This is the see-through vessel and valve housing of a 100 mL vacuum reaction tube; 1,000 a year. Heights are from the valve seat's 11 mm circle.

- Piston: seats on a 60° cone. Its nose is 6.6 mm wide at −2.7 and 3.6 mm at −7. It is 11 mm thick up to +15.5, then slides in a 13 mm bore, with O-rings from +30 up.
- Cap: round right-hand outside thread 20 × 3, from +55.5 to the rim at +69.5.
- Manifold socket: joins at +47.5, facing up, 72.5 mm off the axis, 25.4 mm outside, 21.4 mm inside. It takes 20 N along its axis.
- Below the seat: at least 115 mL within 250 mm. The first 100 mL must lie in a bath well 40 mm wide and 170 mm deep.
- A 5 mm dosing tube passes straight down.

Full vacuum, solvents, −196 to 180 °C at the vessel. At most 150 g.

Borosilicate glass 3.3 covers the temperatures, the solvents and the view. Three tubes are worked on a glass lathe, sealed together and annealed, so corners are round and walls even, except at the throat, where the glass is 6 mm thick.

The vessel is 34 mm outside with a 2 mm wall and a round bottom. That leaves 3 mm of bath all round, puts 100 mL at a depth of 148 mm and holds 131 mL up to the seat. Vacuum stresses the wall by only 0.1 × 17/2 = 0.85 MPa, but a 3 mm wall would take the body from about 133 g to 170 g.

The barrel is 18 mm precision tube, its 13 mm bore left unground for the O-rings. A 6 mm throat passes the dosing tube. The side port opens beside the piston's slim part, below the rings' track.

The arm starts slim to fit the barrel's side, then swells to 25.4 mm. At its root, 20 N × 63.5 mm / 198 mm³ = 6.4 MPa; a 2 mm fillet eases the corner.

The model, in build123d:

```python
"""Glass body. Vessel, valve barrel and side arm, fused into one.

Heights are from the vessel's bottom; the seat's 11 mm circle, the brief's datum, is at 216.5.
"""

from math import cos, radians, sin, tan
from build123d import *

VESSEL_R, WALL = 17, 2
SHOULDER_Z, NECK_Z = 187.5, 195
BARREL_R, BORE_R = 9, 6.5  # precision-bore tube; bore and seat keep their fire-bright skin
THROAT_R, THROAT_Z, FLARE_Z = 3, 203.5, 199
SEAT_Z, SEAT_ANGLE = 216.5, 30  # where the piston's shank lands, and half the cone's angle
RIM_Z = 286
FUNNEL_R, FUNNEL_H = 7.3, 2  # leads the O-rings into the bore
THREAD_R = 10
ENGAGED = 12
RESERVE = 2  # thread left below the cap's, to follow the piston as it beds into the seat
THREAD_Z = RIM_Z - ENGAGED - RESERVE
SOCKET_X, SOCKET_Z = 72.5, 278  # the manifold socket's axis, and the small end of its ground taper, SHANK_L above the joint
SHANK_R = 12.7
SHANK_L = 14
PORT_Z = 227
ARM = [(0, PORT_Z, 0, 7.2), (12, 227.2, 4, 6.9), (24, 228.6, 9, 6.5), (37, 231.2, 14, 6.5), (48, 234.5, 20, 6.6),
       (58, 239, 31, 7.1), (66, 245.5, 52, 8.6), (70.8, 254, 72, 11.1), (72.3, 260, 85, 12.4),
       (SOCKET_X, SOCKET_Z - SHANK_L, 90, SHANK_R)]
ARM_FILLET = 2
STEM_R = 5.5


def seat(r):
    """The point of the seat's cone at radius r."""
    return r, SEAT_Z + (r - STEM_R) / tan(radians(SEAT_ANGLE))


TUBE_OUTSIDE = [(VESSEL_R, SHOULDER_Z, 12), (BARREL_R, NECK_Z, 6), (BARREL_R, THREAD_Z - 1.5, 2),
                (THREAD_R, THREAD_Z), (THREAD_R, RIM_Z, 1)]
VESSEL_INSIDE = [(VESSEL_R - WALL, SHOULDER_Z - 1, 10), (BARREL_R - WALL, NECK_Z - 1, 8),
                 (BARREL_R - WALL, FLARE_Z, 3), (THROAT_R, THROAT_Z, 3)]
VALVE_INSIDE = [(*seat(THROAT_R), 2), (*seat(BORE_R), 2), (BORE_R, RIM_Z - FUNNEL_H, 2), (FUNNEL_R, RIM_Z)]


def half_section(corners):
    """The face in the XZ plane between the axis and a line of corners."""
    with BuildSketch(Plane.XZ) as section:
        Polygon((0, corners[0][1]), *[corner[:2] for corner in corners], (0, corners[-1][1]), align=None)
        for r, z, radius in (corner for corner in corners if len(corner) == 3):
            fillet(section.vertices().sort_by_distance((r, z, 0))[0], radius)
    return section.sketch


def arm_sections(inset):
    """The circles along the side arm, inset from its outside."""
    return [Plane((x, 0, z), (0, 1, 0), (cos(radians(a)), 0, sin(radians(a)))) * Face(Wire.make_circle(r - inset))
            for x, z, a, r in ARM]


hanging = (Align.CENTER, Align.CENTER, Align.MAX)
with BuildPart() as body:
    revolve(half_section([(VESSEL_R, VESSEL_R), *TUBE_OUTSIDE]), Axis.Z)
    with Locations((0, 0, VESSEL_R)):
        Sphere(VESSEL_R, arc_size2=0, align=hanging)
    loft(arm_sections(0))
    fillet(body.edges(Select.NEW), ARM_FILLET)
    # The passage, from the vessel through the seat and the port to the socket
    revolve(half_section([(VESSEL_R - WALL, VESSEL_R), *VESSEL_INSIDE, *VALVE_INSIDE]), Axis.Z, mode=Mode.SUBTRACT)
    with Locations((0, 0, VESSEL_R)):
        Sphere(VESSEL_R - WALL, arc_size2=0, align=hanging, mode=Mode.SUBTRACT)
    loft(arm_sections(WALL), mode=Mode.SUBTRACT)
    fillet(body.edges(Select.NEW).filter_by_position(Axis.X, 0, BARREL_R), ARM_FILLET)

result = body.part
```
